This casing holds a frameless motor in a robot joint, passes its peak torque of 2.5 N m and its heat into the housing, and carries the brake and electronics behind it. From its front face, the housing has a shoulder at 4 and an 84 bore behind that, with room 110 across in front; a bearing plate enters with an 82 pilot 2 long, and 12 M4 screws pass on a 102 circle, the first at 15°. The steel stator, 80.1 x 30, lies from 4 to 34, its winding, 76 across with edges rounded by 1.5, ends at 39 and needs 1 mm of air, and a 25 x 37 x 7 bearing with a 1 mm spring washer starts at 40. The brake stands at 50 on three M3 screws on a 61 circle, the first at 0°; five more M3 screws sit on a 76 circle at 60°, 102°, 168°, 180° and 300°, and the motor's leads leave at 90° on a 36 radius. The joints run up to 80 °C; 1,800 a year.

The stator is held by shrinkage alone. An 80 bore gives 0.1 of interference, and a hoop stress of 0.1 / 80 x 69,000 = 86 MPa, well below the yield of 6061-T6. Aluminium grows more than steel, so at 80 °C about 0.044 remains; I estimate that this still holds some 50 N m. Heated to 150 °C, the bore opens by about 0.25 and the stator drops in.

It is turned, with stator and bearing seats in one chucking so that rotor and stator share an axis. The outside is 83.86 across, as the stator then widens it toward the housing's 84 bore. The wall round the stator is 1.9.

The mouth is stepped to 82 for the plate's pilot. A 10 mm rear wall holds the bearing, with a 2 mm lip behind the spring washer, and takes the M3 threads. An R2 inner corner leaves more metal under those on the 76 circle. An 8 mm hole lets the leads out.

The model, in build123d:

```python
"""Large motor casing. z runs from the joint's output end to the rear: the casing's front face lies at z = 44, its rear face at 94. Angles run anticlockwise as seen from behind."""

from collections import namedtuple
from math import pi
from types import SimpleNamespace as Sizes
from build123d import *

UPPER_ARM = 425
FOREARM = 392
YAW = 120  # the shoulder axis, from +X
LEAN = 17  # the upper arm, back from upright
RISE = 7  # the forearm, above level
SEAM = 1  # between two links that turn on each other
FIT = 0.04  # play of a pilot in its bore
LEAD_IN = 0.5
PITCH = {2: 0.4, 2.5: 0.45, 3: 0.5, 4: 0.7, 5: 0.8, 6: 1, 8: 1.25}
CLEARANCE = {2: 2.4, 2.5: 2.9, 3: 3.4, 4: 4.5, 5: 5.5, 6: 6.6, 8: 9}
SUNK_BY = 0.3
WIDE = Sizes(name="Wide", d=114, seat=109, width=12, socket=100, cast_bore=97, spigot_bore=84, screw=4, screws=16, dowel=5, dowel_length=8, dowel_depth=4.5)
NARROW = Sizes(name="Narrow", d=78, seat=74, width=10, socket=67, cast_bore=64, spigot_bore=54, screw=3, screws=10, dowel=4, dowel_length=6, dowel_depth=3.5)
Round = namedtuple("Round", "bore d width")
BRIDGE_ANGLE = 135
LARGE = Sizes(
    name="Large", d=116, port=WIDE, port_z=67, port_x=76, blend=(5, 24, 16),
    rim_z=118, rim_slope=20, bead=4, bead_proud=1.5,
    top=154, crown=2, cap_round=12, cap_draft=3, cap_wall=2.5, cap_circle=92, cap_phase=90, boss_z=92,
    bore=110.5, room=106, window=40,
    output_z=7, flange_z=-4, collar=104, collar_z=4, output_pilot=67, output_circle=76, output_screw=4, output_length=20, output_screws=16,
    dowel=4, tube=19, tube_bore=16, tube_flat=0.5,
    spline_d=85, race_d=110, race_z=16, race_vee=4, brim=3.5, plate_z=41, pitch_d=64, wave_width=10,
    ring_circle=102, ring_screw=4, ring_length=40, ring_screws=12,
    casing_z=44, shoulder_z=48, shoulder=14, casing_d=84, plate_pilot=82, rear_z=94, rear_wall=10,
    shaft_bore=20, head=37.5, wave_circle=31, wave_screw=3, wave_length=12,
    nose_seal=Round(22, 28, 4), seal=Round(35, 42, 4), front=Round(30, 42, 7), rear=Round(25, 37, 7),
    stator_d=80, stator_bore=50, stator_z=48, stack=30, winding=5, rotor_bore=29, shrink=0.1, lead_r=36, lead_hole=8,
    brake_d=68, brake_height=16, hub_d=30, brake_circle=61, rear_screw=3, brake_length=25, pillar=25, pillar_circle=76, pillar_phase=60,
    encoder_d=35, pole=1.5, board_d=102, motor_notch=76, bundle=5, arch=26, motor_wire="AWG16 PTFE", motor_amps=10,
    tails={"J1": 40, "J2": 50, "J3": 48, "J4": 52, "J5": 112, "J6": 62, "J7": 40, "J8": 76},
    sockets={"J1": (25, 290), "J2": (24, 226), "J3": (28, 29), "J4": (31, -28), "J5": (26, BRIDGE_ANGLE), "J6": (42, 256), "J7": (25, 256), "J8": (37, 78)})
SMALL = Sizes(
    name="Small", d=80, port=NARROW, port_z=45, port_x=60, blend=(4, 18, 14),
    rim_z=80, rim_slope=21, bead=3.5, bead_proud=1.2,
    top=120, crown=1.5, cap_round=7, cap_draft=1.5, cap_wall=2, cap_circle=63, cap_phase=60, boss_z=61,
    bore=74, room=72, window=30,
    output_z=6, flange_z=-3, collar=70, collar_z=3, output_pilot=37, output_circle=44, output_screw=3, output_length=16, output_screws=8,
    dowel=3, tube=12, tube_bore=10, tube_flat=0.2,
    spline_d=50, race_d=70, race_z=12, race_vee=3, brim=3, plate_z=29.5, pitch_d=36, wave_width=7,
    ring_circle=64, ring_screw=3, ring_length=30, ring_screws=8,
    casing_z=32, shoulder_z=35, shoulder=8, casing_d=57, rear_z=65, rear_wall=8,
    shaft_bore=13, head=25, wave_circle=20.5, wave_screw=2, wave_length=8,
    nose_seal=Round(15, 21, 4), seal=Round(24, 30, 4), front=Round(20, 27, 4), rear=Round(17, 26, 5),
    stator_d=50, stator_bore=31, stator_z=39, stack=13, winding=3.5, rotor_bore=19, shrink=0.08, lead_r=23, lead_hole=7,
    brake_d=45, brake_height=13, hub_d=20, brake_circle=40, rear_screw=2.5, brake_length=20, pillar=22, pillar_circle=51, pillar_phase=30,
    encoder_d=30, pole=1.28, board_d=70, motor_notch=90, bundle=3.5, arch=25, motor_wire="AWG22 PTFE", motor_amps=2,
    tails={"J1": 32, "J2": 40, "J3": 44, "J4": 44, "J5": 72, "J6": 52},
    sockets={"J1": (21, 296), "J2": (19.5, 100), "J3": (21, 60), "J4": (26.5, -30), "J5": (28, 116), "J6": (22, 248)})
TAB_REACH = 6
PILOT_HEIGHT = 2
PLATE_PILOT = 2
TUBE_COLLAR = 0.8
SPRING_ROOM = 1
CASING_ROUND = 2
BOARD = 1.6
ENCODER_HEIGHT = 4.5
OUTPUT_RING_HEIGHT = 6.5
ENCODER_LIP = 1
ENCODER_SHIM = 0.3
SENSOR_HEIGHT, AIR_GAP, POLE_PAIRS, TRACK_PITCH = 0.9, 0.4, 32, 3.6
PILLAR_STUD, CAP_PILLAR = 6, 50
MOTOR_LEAD_ANGLE = 90
BRACKET_PEG = 2
SINK_SCREW_ANGLE = 33
BEND_OFFSET = 67
PEDESTAL = 450  # its whole height, from the floor to the arm's base
BASE_HEIGHT = 54
for joint in (LARGE, SMALL):
    joint.shaft_end = joint.rear.bore - 1
    joint.pilot_end = joint.output_z + PILOT_HEIGHT
    joint.tube_stop = joint.pilot_end - joint.nose_seal.width
    joint.nose_z = joint.tube_stop + TUBE_COLLAR + 0.5
    joint.cam_z = joint.pilot_end + 1
    joint.cam_bore = joint.nose_seal.bore + 0.5
    joint.wave_seat_z = joint.cam_z + joint.wave_screw + SUNK_BY
    joint.wave_end = joint.cam_z + joint.wave_width
    joint.brim_z = joint.plate_z - joint.brim
    joint.brim_bore = joint.spline_d + 1
    joint.brim_seal = joint.brim_bore + 3
    joint.plate_end = joint.casing_z + PLATE_PILOT
    joint.coil_in, joint.coil_out = joint.stator_bore + 2, joint.stator_d - 4
    joint.front_bearing_z = joint.plate_end - joint.front.width
    joint.seal_z = joint.front_bearing_z - 2 - joint.seal.width
    joint.rear_bearing_z = joint.rear_z - joint.rear_wall
    joint.hub_z = joint.rear_z + 1
    joint.brake_top = joint.rear_z + joint.brake_height
    joint.board_z = joint.rear_z + joint.pillar
    joint.board_top = joint.board_z + BOARD
    joint.motor_ring_z = joint.board_z - SENSOR_HEIGHT - AIR_GAP - ENCODER_HEIGHT
    joint.output_ring_z = joint.board_top + SENSOR_HEIGHT + AIR_GAP
    joint.tube_end = joint.output_ring_z + OUTPUT_RING_HEIGHT - ENCODER_LIP - ENCODER_SHIM
    joint.sensor_r = round(POLE_PAIRS * joint.pole / pi - TRACK_PITCH / 2, 1)
    joint.port_lead_r = joint.brake_circle / 2 + TAB_REACH + joint.bundle / 2
    joint.bracket = Pos(0, 0, joint.board_top) * Rot(0, 0, joint.pillar_phase - 60)
    joint.peg = Pos(-joint.encoder_d / 2 - 1.5 - BRACKET_PEG / 2, 0)
    joint.lead_gap = (joint.casing_d + joint.room) / 4
    joint.well_z = joint.boss_z + CAP_PILLAR
    joint.rim = Pos(0, 0, joint.rim_z) * Rot(0, -joint.rim_slope, 0)
    joint.port_face = Pos(joint.port_x, 0, joint.port_z) * Rot(0, 90, 0)
SMALL.plate_pilot = SMALL.stator_d
BASE_FACE = Pos(0, 0, BASE_HEIGHT)
ACROSS_SEAM = Pos(0, 0, -SEAM)
SINK = Pos(0, 0, LARGE.rear_z) * Rot(0, 0, BRIDGE_ANGLE)
BASE = Pos(0, 0, PEDESTAL)
J1 = BASE * BASE_FACE * Pos(0, 0, SEAM) * Rot(0, 0, YAW)
J2 = J1 * LARGE.port_face * Pos(0, 0, SEAM) * Rot(0, 0, 180 + LEAN)
J3 = J2 * Pos(UPPER_ARM, 0, 0) * Rot(0, 0, 180)
BEND = J3 * ACROSS_SEAM * Rot(0, 0, 90 - LEAN + RISE)
J4 = BEND * Pos(FOREARM, 0, SMALL.port_z - BEND_OFFSET) * Rot(0, 180, 0)
J5 = J4 * ACROSS_SEAM * Rot(0, 0, 180 + RISE) * SMALL.port_face.inverse()
J6 = J5 * ACROSS_SEAM * Rot(0, 0, 90) * SMALL.port_face.inverse()
TOOL = Pos(J6.position)
LARGE.places, SMALL.places = (J1, J2, J3), (J4, J5, J6)
Bore = namedtuple("Bore", "place d depth kind blind sink pitch", defaults=("plain", False, 0, None))
DOWN = (Align.CENTER, Align.CENTER, Align.MAX)
FLIP = Rot(180, 0, 0)


def tapped(places, d, depth, blind=False, pitch=None):
    return [Bore(place, d, depth, "tap", blind, 0, pitch or PITCH[d]) for place in places]


def clear(places, screw, depth, sink=0):
    return [Bore(place, CLEARANCE[screw], depth, sink=sink) for place in places]


def first_drill(hole):
    """Diameter and depth of the drill that goes before the tap or reamer."""
    if hole.kind == "tap":
        return round(hole.d - hole.pitch + 0.001, 2 if hole.d < 3 else 1), hole.depth + 3 * hole.pitch * hole.blind
    if hole.kind in ("ream", "seat"):
        return round(hole.d - 0.2, 1), hole.depth + (hole.blind and hole.kind == "ream")
    return hole.d, hole.depth


def drill(holes):
    for hole in holes:
        with Locations(hole.place):
            Cylinder(hole.d / 2, hole.depth, align=DOWN, mode=Mode.SUBTRACT)
            if hole.blind:
                d, depth = first_drill(hole)
                Cylinder(d / 2, depth, align=DOWN, mode=Mode.SUBTRACT)
        if hole.sink:
            with Locations(hole.place * Pos(0, 0, 0.1)):
                Cone(hole.d / 2 - 0.2, hole.sink / 2 + 0.1, (hole.sink - hole.d) / 2 + 0.3, align=DOWN, mode=Mode.SUBTRACT)


def circle(d, z, count, phase=0, facing=Location()):
    return [Rot(0, 0, phase + 360 * k / count) * Pos(d / 2, 0, z) * facing for k in range(count)]


def half_section(*corners):
    """A lathe profile through corners (diameter, z); a third number chamfers that corner, or rounds it if negative."""
    with BuildSketch(Plane.XZ, mode=Mode.PRIVATE) as section:
        with BuildLine():
            Polyline([(c[0] / 2, c[1]) for c in corners], close=True)
        make_face()
        for d, z, size in (c for c in corners if len(c) == 3):
            corner = section.vertices().sort_by_distance((d / 2, z, 0))[0]
            if size > 0:
                chamfer(corner, size)
            else:
                fillet(corner, -size)
    return section.sketch


def turn(*corners, mode=Mode.ADD):
    return revolve(half_section(*corners), Axis.Z, mode=mode)


def ring_screws(s, z):
    return circle(s.ring_circle, z, s.ring_screws, 180 / s.ring_screws, FLIP)


def board_screws(s, z):
    return circle(s.pillar_circle, z, 3, s.pillar_phase)


def brake_screws(s, z):
    return circle(s.brake_circle, z, 3)


def sink_screws(z):
    return [circle(LARGE.pillar_circle, z, 1, side * SINK_SCREW_ANGLE)[0] for side in (-1, 1)]


def motor_casing_holes(s):
    blind = board_screws(s, s.rear_z) + [SINK * place for place in sink_screws(0) if s is LARGE]
    return (clear(ring_screws(s, s.casing_z), s.ring_screw, s.shoulder_z - s.casing_z)
            + tapped(brake_screws(s, s.rear_z), s.rear_screw, s.rear_wall) + tapped(blind, s.rear_screw, PILLAR_STUD + 1, True))


def lead_hole(s):
    return Bore(circle(2 * s.lead_r, s.rear_z, 1, MOTOR_LEAD_ANGLE)[0], s.lead_hole, s.rear_wall + 2)


def ball_circle(b):
    return (b.bore + b.d) / 2


WIDE_SOCKETS = [BASE * BASE_FACE, *(j * LARGE.port_face for j in LARGE.places), BEND]
NARROW_SOCKETS = [*(j * SMALL.port_face for j in SMALL.places), TOOL * ACROSS_SEAM]
LARGE.outputs = [WIDE_SOCKETS[k] * Pos(0, 0, SEAM) for k in (0, 1, 4)]
SMALL.outputs = [socket * Pos(0, 0, SEAM) for socket in NARROW_SOCKETS[1:]]
s = LARGE

stop, floor, d = s.stator_z + s.stack, s.rear_bearing_z + s.rear.width + SPRING_ROOM, s.casing_d - FIT - s.shrink
corner, mouth = (s.stator_d - 2, s.rear_bearing_z), []
if s is LARGE:
    step_z = s.plate_end + 0.3
    corner, mouth = (*corner, -CASING_ROUND), [(s.stator_d, step_z + (s.plate_pilot - s.stator_d) / 2), (s.plate_pilot, step_z)]
with BuildPart() as part:
    turn((s.plate_pilot, s.casing_z, LEAD_IN), (s.race_d, s.casing_z), (s.race_d, s.shoulder_z, LEAD_IN), (d, s.shoulder_z),
         (d, s.rear_z, LEAD_IN), (ball_circle(s.rear), s.rear_z), (ball_circle(s.rear), floor), (s.rear.d, floor), (s.rear.d, s.rear_bearing_z, LEAD_IN),
         corner, (s.stator_d - 2, stop), (s.stator_d, stop), *mouth)
    drill(motor_casing_holes(s) + [lead_hole(s)])

result = part.part
```
